On the 35 mm lower end of a rate table's steel spindle, a locknut presses an encoder hub towards a motor rotor, and this part passes that force of up to 8 kN across the 18 mm between them. The hub's face is 41 mm in diameter with 0.5 mm chamfers; the rotor has a 42 mm bore and is 90 mm across, and the spindle's 42 mm seat stops 1 mm inside it. Parts turn together at up to 25 rpm in a dry housing, bearing preload is set elsewhere, and 40 sets are built a year.

The job is to carry force from a small face to a larger one. A plain sleeve does that: 18 long, bored 35.1 to slide along the spindle, and 50 outside. The 50 mm diameter reaches past the rotor's 42 mm bore and leaves a land about 3 mm wide to press on.

Because this length sets no preload, its faces need no grinding, and steel isn't called for. I turn it from 6061-T6 and leave it bare. The tightest contact is at the hub, from 36.1 to 40 mm diameter after the chamfers: 233 mm², so 8 kN gives 34 MPa, well within this alloy. Aluminium also grows more than the steel spindle when the motor warms, so the stack doesn't slacken.

The model, in build123d:

```python
"""Rotor clamp."""

from build123d import *

LEAD_IN = 0.5                   # chamfer on turned edges and on the mouths of seats
WINDING, WINDING_GAP = 5, 2     # end turns beyond a stator's stack, and the air beyond them
BAY_H = 83
OUTER_STATOR = (140, 91, 20)    # outside, bore, stack
OUTER_ROTOR = (42, 26)          # bore, length
CAN_TOP = BAY_H
OUTER_STACK_Z = CAN_TOP - WINDING_GAP - WINDING - OUTER_STATOR[2]
OUTER_ROTOR_TOP = OUTER_STACK_Z + (OUTER_ROTOR[1] + OUTER_STATOR[2]) / 2
CAN_LOW = 40
BEARING = (35, 55, 10)          # bore, outside, width; none sits by this clamp, but the hub's place is reckoned with its width
NUT = (35, 52, 9)               # KM7, ISO 2982
PAIR_U = 7
PAIR_SPACER = 4
PAIR_END = PAIR_U + 2 * BEARING[2] + PAIR_SPACER
SEAT_U = 26                     # from OUTER_DATUM down to the motor housing's underside
OUTER_DATUM = CAN_LOW + SEAT_U  # height that the encoder hub's place is measured down from


def four(x, y):
    return [(x, y), (-x, y), (-x, -y), (x, -y)]


def stepped(outside, inside=(), edge=LEAD_IN):
    """Half section of a turned piece from (diameter, from, to) steps, with its outside corners chamfered."""
    with BuildSketch(Plane.XZ) as half:
        for steps, mode in ((outside, Mode.ADD), (inside, Mode.SUBTRACT)):
            for d, start, end in steps:
                with Locations((0, start)):
                    Rectangle(d / 2, end - start, align=Align.MIN, mode=mode)
        metal = lambda v: sum(half.face().is_inside((v.X + x, v.Y + y)) for x, y in four(0.1, 0.1))
        if edge:
            chamfer([v for v in half.vertices() if v.X > 0 and metal(v) == 1], edge)
    return half.sketch


def ring(inside, outside, start, end, edge=LEAD_IN):
    return stepped([(outside, start, end)], [(inside, start, end)], edge)


CLAMP_Z = OUTER_DATUM - PAIR_END
inside = NUT[0] + 0.1
outside = OUTER_ROTOR[0] + 8
length = OUTER_ROTOR_TOP - OUTER_ROTOR[1] - CLAMP_Z

with BuildPart() as sleeve:
    revolve(ring(inside, outside, 0, length), Axis.Z)

result = sleeve.part
```
